A pipe crawler's motor lies 22.4 mm above a bevel pinion and turns it through two equal spur gears, 24 mm across and 6 mm wide. This part stands in the hull and holds pinion and gears. From the pinion's axis, the floor's recess is 16.5 mm down and 26.2 mm wide; two M3 shoulder screws (4 mm shoulders) come up through it 19 mm apart, 21.25 mm behind the wheel axle's line. A circuit board lies 35.4 mm up, on two M2.5 screws 19 mm apart, straight above the first two. The pinion's bearing, 10 x 19 x 7, has its front face 16.5 mm from the wheel axle's line. The upper gear's front bearing is 10 x 15 x 4; a separate plate carries the motor and the lower gear's rear bearing, and closes the gears' rear. From 32 mm behind the axle's line, fixed pins leave a lane 24.4 mm wide. Tooth load peaks at 350 N. Dry; 60 a year.

Pinion, gears and board all take their place from this piece, so I mill it from one aluminium flat.

The wall is 9.5 mm thick: 7 mm for the pinion's bearing and 2.5 mm behind it. The seat is 18.99 mm for a light press, and a shallow relief keeps its floor off the inner ring. Behind the wall, lands 7 mm deep stand round the gears, which have 0.4 mm of air. They are 24 mm wide to pass between the pins. The gears are just as wide, so the sides stay open there.

The foot has two 4 mm reamed holes, 2.2 mm deep, with M3 threads above them; the screws' shoulders set the pinion's place as well as hold it. Two dowel holes in the lands locate the rear plate and two M2.5 threads hold it, so the lower gear's rear bearing lines up with the pinion, and the motor with the upper gear's front bearing.

CAD program (FreeCAD, mm):

```python
"""Transfer bracket. With the transfer plate it holds both transfer gears between bearings.

The origin lies on the bevel pinion's axis, in the wall's rear face, 26 mm behind the wheel axle's line; x points up, z toward the axle.
"""

import math
import FreeCAD as App
import Part
from FreeCAD import Vector

PITCH = {1.6: 0.35, 2: 0.4, 2.5: 0.45, 3: 0.5, 4: 0.7, 5: 0.8, 6: 1}  # ISO 261 coarse
LEAD = 0.4  # lead-in chamfer of bores and spigots
THIN_OD = 15
THIN_W = 4
THIN_LIP_D = 13.6
THIN_SEAT_D = THIN_OD - 0.01
DOWEL_D = 2
DOWEL_DEEP = 4
AXLE_X = 85
FLOOR = -16
PINION_SHOULDER = 16.5
PINION_BEARING_OD = 19
PINION_BEARING_W = 7
MOTOR_X = 59
MOTOR_BOSS_D = 12
TRANSFER_MODULE = 0.8
TRANSFER_TEETH = 28
TRANSFER_RISE = TRANSFER_MODULE * TRANSFER_TEETH
TRANSFER_W = 24
TRANSFER_ROOM = 7
TRANSFER_ROOM_D = 24.8
TRANSFER_OPENING = 13
TRANSFER_THREAD = 5.8
TRANSFER_SCREWS, TRANSFER_DOWELS = [(TRANSFER_RISE / 2, y) for y in (-9.3, 9.3)], [(-11, 9.8), (TRANSFER_RISE + 10.5, -9.8)]
BRACKET_T, BRACKET_W, BRACKET_SINK, BRACKET_NOTCH = AXLE_X - MOTOR_X - PINION_SHOULDER, 26, 0.5, 2
BRACKET_SEAT_D = PINION_BEARING_OD - 0.01
BRACKET_SCREW_Y = 9.5
BRACKET_RELIEF_D = 15
BRACKET_RELIEF = 0.4
BRACKET_FOOT = FLOOR - BRACKET_SINK
BRACKET_TOP = TRANSFER_RISE + BRACKET_W / 2
FIT_D = 4
FIT_DEEP = 2.2
BRACKET_THREAD = 9.3
POST_THREAD = 5.2


def turned(profile):
    """A solid turned about z, its outline given as (diameter, z)."""
    points = [Vector(d / 2, 0, z) for d, z in profile]
    face = Part.Face(Part.makePolygon(points + points[:1]))
    return face.revolve(Vector(0, 0, 0), Vector(0, 0, 1), 360)


def point_of(d):
    """Height of a 118 degree drill point."""
    return d / 2 / math.tan(math.radians(59))


def core(m):
    return round(m - PITCH[m], 2)


def tapped(m, depth):
    """A blind tapped hole, drilled two pitches deeper; like all holes it runs from z = 0 toward -z."""
    end = depth + 2 * PITCH[m]
    return turned([(0, 0), (m, 0), (m, -depth), (core(m), -depth), (core(m), -end), (0, -end - point_of(core(m)))])


def reamed(d, depth):
    """A blind dowel hole, drilled 0.2 under and 0.5 deeper."""
    pilot, end = d - 0.2, depth + 0.5
    return turned([(0, 0), (d, 0), (d, -depth), (pilot, -depth), (pilot, -end), (0, -end - point_of(pilot))])


def plain(d, depth):
    return turned([(0, 0), (d, 0), (d, -depth), (0, -depth)])


def seat(d, depth):
    """A bore with a lead-in."""
    return turned([(0, 0), (d + 2 * LEAD, 0), (d, -LEAD), (d, -depth), (0, -depth)])


def facing(points, way):
    """Places on a face that looks along way."""
    return [App.Placement(Vector(*p), App.Rotation(Vector(0, 0, 1), Vector(*way))) for p in points]


def level(points, z, way=1):
    """Places on a face at height z that looks up (1) or down (-1)."""
    turn = App.Rotation(Vector(1, 0, 0), 0 if way > 0 else 180)
    return [App.Placement(Vector(x, y, z), turn) for x, y in points]


def drilled(part, hole, places):
    """The part with the same hole at each place."""
    for place in places:
        part = part.cut(hole.transformed(place.toMatrix()))
    return part


BRACKET_YS = (-BRACKET_SCREW_Y, BRACKET_SCREW_Y)
TRANSFER_SHAFTS = [(0, 0), (TRANSFER_RISE, 0)]


def upright(width, z, height):
    """From the floor to the main board, about the bevel pinion's axis, with x upward."""
    return Part.makeBox(BRACKET_TOP - BRACKET_FOOT, width, height, Vector(BRACKET_FOOT, -width / 2, z))


def pinion_wall():
    """It carries a bevel pinion's bearing, and the main board on two pads."""
    wall = upright(BRACKET_W, 0, BRACKET_T)
    wall = wall.cut(Part.makeBox(2 * BRACKET_NOTCH, TRANSFER_OPENING, BRACKET_T,
                                 Vector(BRACKET_TOP - BRACKET_NOTCH, -TRANSFER_OPENING / 2, 0)))
    wall = drilled(wall, seat(MOTOR_BOSS_D, BRACKET_T), level([(0, 0)], 0, -1))

    # seat of the pinion's bearing; its floor clears the inner ring
    front = level([(0, 0)], BRACKET_T)
    wall = drilled(wall, seat(BRACKET_SEAT_D, PINION_BEARING_W), front)
    wall = drilled(wall, plain(BRACKET_RELIEF_D, PINION_BEARING_W + BRACKET_RELIEF), front)

    foot = facing([(BRACKET_FOOT, y, BRACKET_T / 2) for y in BRACKET_YS], (-1, 0, 0))
    wall = drilled(wall, reamed(FIT_D, FIT_DEEP), foot)
    wall = drilled(wall, tapped(3, BRACKET_THREAD), foot)

    top = facing([(BRACKET_TOP, y, BRACKET_T / 2) for y in BRACKET_YS], (1, 0, 0))
    return drilled(wall, tapped(2.5, POST_THREAD), top)


def transfer_lands():
    """What stands round the two transfer gears and carries the plate."""
    z = -TRANSFER_ROOM
    lands = upright(TRANSFER_W, z, TRANSFER_ROOM)
    for x, y in TRANSFER_SHAFTS:
        lands = lands.cut(Part.makeCylinder(TRANSFER_ROOM_D / 2, TRANSFER_ROOM, Vector(x, y, z)))
        lands = lands.cut(Part.makeBox(TRANSFER_OPENING, BRACKET_W, TRANSFER_ROOM,
                                       Vector(x - TRANSFER_OPENING / 2, y - BRACKET_W / 2, z)))
    return lands.cut(Part.makeBox(BRACKET_TOP, TRANSFER_OPENING, TRANSFER_ROOM,
                                  Vector(0, -TRANSFER_OPENING / 2, z)))


bracket = pinion_wall().fuse(transfer_lands()).removeSplitter()
bearing = level(TRANSFER_SHAFTS[1:], 0, -1)
bracket = drilled(bracket, seat(THIN_SEAT_D, THIN_W), bearing)
bracket = drilled(bracket, plain(THIN_LIP_D, BRACKET_T), bearing)
bracket = drilled(bracket, tapped(2.5, TRANSFER_THREAD), level(TRANSFER_SCREWS, -TRANSFER_ROOM, -1))
bracket = drilled(bracket, reamed(DOWEL_D, DOWEL_DEEP), level(TRANSFER_DOWELS, -TRANSFER_ROOM, -1))

result = bracket.removeSplitter()
Part.show(result)
```
